Inside a servo, this pinion turns freely on a fixed 2.5 mm hardened axle and drives the next wheel at 50:13. Its lower face runs on a bush; call that z = 0.

A wheel 1.2 mm thick is pressed on at z = 0 to 1.2 and brings in 0.087 N·m at stall, at up to 2,800 rpm. Its hole is broached to this pinion's tooth form and is 4.08 mm over the tips.

The driven wheel has 50 teeth, module 0.3, 20°, shift -0.5, with its face at z = 1.7 to 3.1 on 9.45 mm centres. Backlash: about 0.05 mm.

Another gear on the same axle rests on the upper face at z = 3.6, and both can lift by 0.3 mm together. Beside it, also from z = 3.6 up, the output gear's teeth sweep a 17.5 mm circle, 11.25 mm away. Grease, some dust; 60,000 pieces a year.

The pinion has 13 teeth at module 0.3 with a shift of +0.5, which cancels the wheel's and prevents undercut. The shift also helps the wall: the root circle is 3.45 mm round a 2.53 mm bore, so 0.46 mm is left. Unshifted it would be 0.31 mm.

The tooth force is 87 / 1.95 = 45 N, or about 106 MPa over 1.4 mm before the form factor. With that thin wall and constant running on the axle, I use stainless 420, hobbed and hardened.

For the first 1.2 mm the teeth are turned down to 4.1 mm. These stubs key into the wheel's hole, 0.02 mm tight on their tips, and the full teeth above form a shoulder. The stubs are ground after hardening so that the wheel runs true.

The tips pass the output gear's circle by only 0.1 mm when the pinion lifts. The top of the teeth is therefore chamfered 0.5 mm, down to the top of the driven wheel's face. Both bore ends are countersunk.

The part in CadQuery (millimetres):

```python
"""First pinion."""

import math
import cadquery as cq


class Gear:
    def __init__(self, module, teeth, shift, backlash):
        self.module = module
        self.teeth = teeth
        self.shift = shift
        self.backlash = backlash  # the teeth are thinned by the backlash, which takes up the scatter of the moulded seats


PINION_1 = Gear(0.3, 13, 0.5, 0.015)
PRESSURE_ANGLE = 20


def tip_d(gear):
    return gear.module * (gear.teeth + 2 + 2 * gear.shift)


def root_d(gear):
    return gear.module * (gear.teeth - 2.5 + 2 * gear.shift)


AXLE_D = 2.5
LEAD_IN = 0.3
WHEEL_1_W = 1.2
PINION_1_L = 3.6
PINION_1_EDGE = 0.5  # the top of its teeth is chamfered, and passes the output gear when gear 1 lifts by its end play
STUB_1_D = 4.1
BORE_PLAY = 0.03  # of a pinion on its axle; the bore closes by part of this where the wheel is pressed on
BORE_EDGE = 0.2
GAP = 0.3


def polar(radius, angle):
    return radius * math.cos(angle), radius * math.sin(angle)


def half_tooth(gear, radius):
    """Half the angle that an involute tooth spans at this radius."""
    pressure = math.radians(PRESSURE_ANGLE)
    pitch_r = gear.module * gear.teeth / 2
    thickness = gear.module * (math.pi / 2 + 2 * gear.shift * math.tan(pressure)) - gear.backlash
    roll = math.acos(min(1, pitch_r * math.cos(pressure) / radius))
    return thickness / (2 * pitch_r) + math.tan(pressure) - pressure - math.tan(roll) + roll


def gear_outline(gear):
    """Involute teeth with rounded roots; one tooth points along +x."""
    tip, root, pitch = tip_d(gear) / 2, root_d(gear) / 2, 2 * math.pi / gear.teeth
    start = root + 0.25 * gear.module
    flank = [(r, half_tooth(gear, r)) for r in (start, (start + tip) / 2, tip)]
    outline = cq.Workplane("XY").moveTo(*polar(start, -flank[0][1]))
    for k in range(gear.teeth):
        rising = [polar(r, k * pitch - half) for r, half in flank]
        falling = [polar(r, k * pitch + half) for r, half in flank]
        outline = (
            outline.threePointArc(rising[1], rising[2])
            .threePointArc(polar(tip, k * pitch), falling[2])
            .threePointArc(falling[1], falling[0])
            .threePointArc(polar(root, (k + 0.5) * pitch), polar(start, (k + 1) * pitch - flank[0][1]))
        )
    return outline.close()


def mouths(d, bottom, top):
    """A countersink of this diameter in each face of a gear or bush."""
    lower = cq.Solid.makeCone(d / 2, d / 2 - 0.5, 0.5, pnt=cq.Vector(0, 0, bottom))
    upper = cq.Solid.makeCone(d / 2 - 0.5, d / 2, 0.5, pnt=cq.Vector(0, 0, top - 0.5))
    return cq.Workplane(obj=lower).union(cq.Workplane(obj=upper))


def pinion(gear, length, axle_d, stub_d, stub_l):
    """A pinion whose teeth are turned down to stubs where its wheel sits."""
    stub_r = stub_d / 2
    turned = (
        cq.Workplane("XZ")
        .polyline([(stub_r - LEAD_IN, 0), (stub_r, LEAD_IN), (stub_r, stub_l), (stub_d, stub_l), (stub_d, 0)])
        .close()
        .revolve(360, (0, 0, 0), (0, 1, 0))
    )
    bore = cq.Workplane("XY").circle((axle_d + BORE_PLAY) / 2).extrude(length)
    return (
        gear_outline(gear)
        .extrude(length)
        .cut(turned)
        .cut(bore)
        .cut(mouths(axle_d + 2 * BORE_EDGE, 0, length))
    )


tooth_edge = (
    cq.Workplane("XZ")
    .pushPoints([(tip_d(PINION_1) / 2 + GAP, PINION_1_L)])
    .polygon(4, 2 * (PINION_1_EDGE + GAP))
    .revolve(360, (0, 0, 0), (0, 1, 0))
)

result = pinion(PINION_1, PINION_1_L, AXLE_D, STUB_1_D, WHEEL_1_W).cut(tooth_edge)
```
